- Closes the rear of a quadcopter's body and carries part of a strapped-on battery.
- Datum: craft centre, x across, y to the rear, in mm.
- It rests on two 5 mm posts at (±12.5, 77.5) and on a cross bar 8 wide at y = 27.5. M3 screws enter at the posts and at (±14.5, 27.5).
- In front lies a removable hatch in the same plane. Its edge runs through (0, 32.3), (±10.5, 26), (±12, 23.3) and (±18.2, 23.3).
- Propeller tips sweep 64.8 round (±86.8, 71.6), just below this level.
- A video unit that gives off 6 W sits underneath, from y = 39 to 68.
- Load: at worst 33 N down, midway between the supports.
- Crashes and dust; low mass. The shop cuts no fibre laminates.
- 2,000 a year.

This is a short bridge over a 50 mm span, so a flat plate will do. I rout it from 2 mm 7075-T6.

The worst load gives 33 x 50 / 4 = 412 N mm. Three slots over the video unit let its heat out, and they leave 21.7 mm of width at midspan. That is 14.5 mm3 and 28 MPa, far below yield, so the plate needs no ribs.

The front edge follows the hatch's V, 0.3 mm behind it, so the hatch lifts out without moving this plate. The sides stay within 18.2 mm of the centre line, and within 16 mm beside the propellers, which leaves 6 mm to the tips in plan. The rear end forks into a prong over each post. Outer corners are rounded to 2 mm or more at the tail, where straps and fingers touch them.

The part in CadQuery (millimetres):

```python
"""Rear top plate."""

import cadquery as cq

PLATE_T = 2
MID_AT = (14.5, 27.5)
TAIL_AT = (12.5, 77.5)
M3_CLEAR = 3.2
SEAM = [(0, 32.6, 4), (10.5, 26.3, 2), (12, 23.6, 2), (18.2, 23.6, 0.5)]
REAR_TOP_EDGE = [(18.2, 30, 2), (16, 33, 3), (16, 39, 2), (14.8, 41, 2), (14.8, 63, 2), (16, 65, 2),
                 (16, 81.2, 3.3), (10, 81.2, 2.6), (6.3, 70.5, 3), (0, 66, 2)]
VENT_Y, VENT_L, VENT_W = 48.5, 21.5, 2.5
SIDE_VENT = [(4.3, 41, 0.9), (7, 43, 1.5), (7, 54, 1.5), (4.3, 56, 0.9)]
SIDES = (-1, 1)


def pair(at):
    return [(side * at[0], at[1]) for side in SIDES]


def both_sides(half):
    return half + [(-x, y, r) for x, y, r in reversed(half) if x]


def rounded(corners):
    """Plate-thick polygon whose corners (x, y, radius) are filleted."""
    body = cq.Workplane("XY").polyline([corner[:2] for corner in corners]).close().extrude(PLATE_T)
    for x, y, radius in corners:
        body = body.edges(cq.selectors.NearestToPointSelector((x, y, PLATE_T / 2))).fillet(radius)
    return body


plate = rounded(both_sides(SEAM + REAR_TOP_EDGE))
for sx in SIDES:
    plate = plate.cut(rounded([(sx * x, y, r) for x, y, r in SIDE_VENT]))

result = (
    plate.faces(">Z").workplane(origin=(0, 0, 0))
    .pushPoints([(0, VENT_Y)]).slot2D(VENT_L, VENT_W, 90).cutThruAll()
    .pushPoints(pair(TAIL_AT) + pair(MID_AT)).hole(M3_CLEAR)
)
```
